- A small gear that carries a magnet past a sensor, so that a robot joint knows its angle at switch-on. The motor turns ten times per joint turn and has its own magnet and sensor.
- It is driven by a 28-tooth pinion on the motor shaft: module 0.5, 20°, teeth thinned by 0.06 mm, up to 2,400 rpm. The axes are 15 mm apart.
- The two readings together must be unique over at least 140° of the joint.
- Heights run from the floor of its pocket toward the sensor. The pinion's teeth span 0.4 to 3.0 mm. The magnet, 4 mm across and 2 mm thick, must end at 3.5 mm. The sensor's board is at 6 mm.
- A 3 x 7 x 3 mm ball bearing is sunk below the floor, flush with it. The pocket is 18.6 mm across.
- Load: friction only, inside a closed drive.
- 360 a year.

The centre distance settles the teeth: 15 mm at module 0.5 is 60 teeth in all, so 32 remain. Each motor turn moves this gear 28/32 of a turn, 45° short. The pair of readings repeats after eight motor turns, which is 288° of the joint.

Its own teeth are thinned by 0.06 mm too. The play is 0.12 mm on an 8 mm radius, or 0.9°, which is harmless against steps of 45°.

Brass C360 cuts cleanly at this size and doesn't disturb the magnet. Gear and journal are turned as one piece, then hobbed. The 2.97 mm journal leaves a film of adhesive in the 3 mm bearing. A 4.2 mm collar, 0.4 mm high, rests on the inner ring and holds the teeth off the floor. The 4.1 mm recess is 1.5 mm deep, so the magnet stands 0.5 mm proud, at 3.5 mm.

The model, in CadQuery:

```python
"""Vernier idler. z = 0 is the drive's output face: the pocket's floor lies at z = -52, and the sensor is toward -z."""

import math
import cadquery as cq

BACKLASH = 0.06
SHAFT_END = -54
MAGNET, MAGNET_SINK = (6, 2.5), 1
VERNIER_MODULE, IDLER_TEETH, VERNIER_FLOOR, VERNIER_FRONT, VERNIER_REAR = 0.5, 32, -52, -52.4, -55
IDLER_BEARING = (3, 7, 3)
IDLER_MAGNET = (4, 2)


def cos(degrees):
    return math.cos(math.radians(degrees))


def sin(degrees):
    return math.sin(math.radians(degrees))


def polar(radius, degrees):
    return radius * cos(degrees), radius * sin(degrees)


MAGNET_FACE = SHAFT_END + MAGNET_SINK - MAGNET[1]
IDLER_JOURNAL = IDLER_BEARING[0] - 0.03


def flank(teeth, thinner, low, high, module):
    """Three (radius, degrees from the tooth's middle) on a 20 degree involute."""
    involute = lambda a: math.tan(a) - a
    base = module * teeth / 2 * cos(20)
    half = (math.pi / 2 - thinner / module) / teeth + involute(math.radians(20))
    return [(r, math.degrees(half - involute(math.acos(min(base / r, 1))))) for r in (low, (low + high) / 2, high)]


def gear_outline(workplane, teeth, module):
    """A toothed outline with a tooth on +x."""
    root, tip = module * (teeth / 2 - 1.25), module * (teeth / 2 + 1)
    low = max(root, module * teeth / 2 * cos(20))
    side, step = flank(teeth, BACKLASH, low, tip, module), 360 / teeth
    foot = side[0][1]
    outline = workplane.moveTo(*polar(root, foot - step))
    for k in range(teeth):
        rise, fall = ([polar(r, k * step + way * a) for r, a in side] for way in (-1, 1))
        outline = (
            outline.lineTo(*polar(root, k * step - foot))
            .lineTo(*rise[0])
            .threePointArc(rise[1], rise[2])
            .lineTo(*fall[2])
            .threePointArc(fall[1], fall[0])
            .lineTo(*polar(root, k * step + foot))
        )
    return outline.close()


def make_vernier_idler():
    rear = cq.Workplane("XY", origin=(0, 0, VERNIER_REAR))
    gear = gear_outline(rear, IDLER_TEETH, VERNIER_MODULE).extrude(VERNIER_FRONT - VERNIER_REAR)
    shoulder = cq.Workplane("XY", origin=(0, 0, VERNIER_FRONT)).circle(2.1).extrude(VERNIER_FLOOR - VERNIER_FRONT)
    journal = (
        cq.Workplane("XY", origin=(0, 0, VERNIER_FLOOR))
        .circle(IDLER_JOURNAL / 2)
        .extrude(IDLER_BEARING[2])
        .faces(">Z")
        .edges()
        .chamfer(0.3)
    )
    pocket = rear.circle(IDLER_MAGNET[0] / 2 + 0.05).extrude(MAGNET_FACE + IDLER_MAGNET[1] - VERNIER_REAR)
    return gear.union(shoulder).union(journal).cut(pocket)


result = make_vernier_idler()
```
